Job: soften the first contact of a prosthetic foot's heel with the ground, under a stiff wooden keel. Heights count from the floor, and x forward from the shin tube's axis.
- The keel's underside is 16 mm up at x = −13 and rises evenly to 26 mm at its rear end, x = −49.
- The foam sole around it has its underside 9 mm up. It ends at x = −71, and is about 52 mm wide at x = −30 and 40 mm at x = −57. The pocket in the foam can be moulded to suit.
- A keel screw at x = −25, in the middle of the foot's width, must be reachable once this part is out. Its button head is 10.5 mm across and reaches down to 18.1 mm above the floor. The washer between head and keel is 18 mm across and reaches down to 21.4 mm.
- Clinics swap it by hand for a softer or harder one, without glue.
- Load: 1,200 N at x = −42, at every step.
- 600 a year.

Soft natural rubber, 40 Shore A, gives under the heel and springs back at each step. The shape is a wedge that fills the space under the keel's slope. It is 7 mm high in front and 17 mm at the back, so the most rubber lies where the heel lands.

It is 44 mm long and reaches 8 mm behind the keel, so the ground meets rubber before wood. It is 34 mm wide, and foam remains all round. The load acts only 7 mm from the keel's rear end, so about 3 × 7 = 21 mm of the length bears it, less 29 mm² at the hole for the keel screw. The mean pressure there is 1,200 / (21 × 34 − 29) = 1.8 MPa, with about twice that at the keel's end. That is as much as the modulus of so soft a rubber, so it squashes deeply. How soft that feels and how long the rubber lasts are to be tested, and other hardnesses can be cut to the same shape.

But for one hole, the section is constant across the foot, so pieces are sawn from a wedge profile and then punched. The foam pocket is made 0.3 mm smaller and grips the wedge without glue. Pulling it out uncovers the keel screw. That screw's head stands up to 1.9 mm out of the keel's slope, and a solid wedge would run into it. So a 13 mm hole goes upright through the wedge at x = −25, in the middle of its width, and clears the head by over 1 mm all round. The screw's washer is wider than the hole, and its rear edge stands 0.4 mm out of the slope. The rubber is 13 mm high there and gives that much, about 3%.

CAD program (CadQuery, mm):

```python
"""Heel cushion."""

import cadquery as cq

INSOLE = 9
KEEL_Z = 16
KEEL_HEEL = -49
KEEL_BEVEL = (-13, 10)
CUSHION_BACK = -57
CUSHION_W = 34
SCREW_X, SCREW_HOLE = -25, 13  # room for the head of the keel screw


def cushion_outline():
    """The heel cushion from the side, as points (x, z)."""
    x, rise = KEEL_BEVEL
    return [(CUSHION_BACK, INSOLE), (x, INSOLE), (x, KEEL_Z), (KEEL_HEEL, KEEL_Z + rise), (CUSHION_BACK, KEEL_Z + rise)]


cushion = cq.Workplane("XZ").polyline(cushion_outline()).close().extrude(CUSHION_W / 2, both=True)
screw_hole = cq.Workplane("XY").moveTo(SCREW_X, 0).circle(SCREW_HOLE / 2).extrude(KEEL_Z + KEEL_BEVEL[1])
cushion = cushion.cut(screw_hole)  # punched right through

result = cushion
```
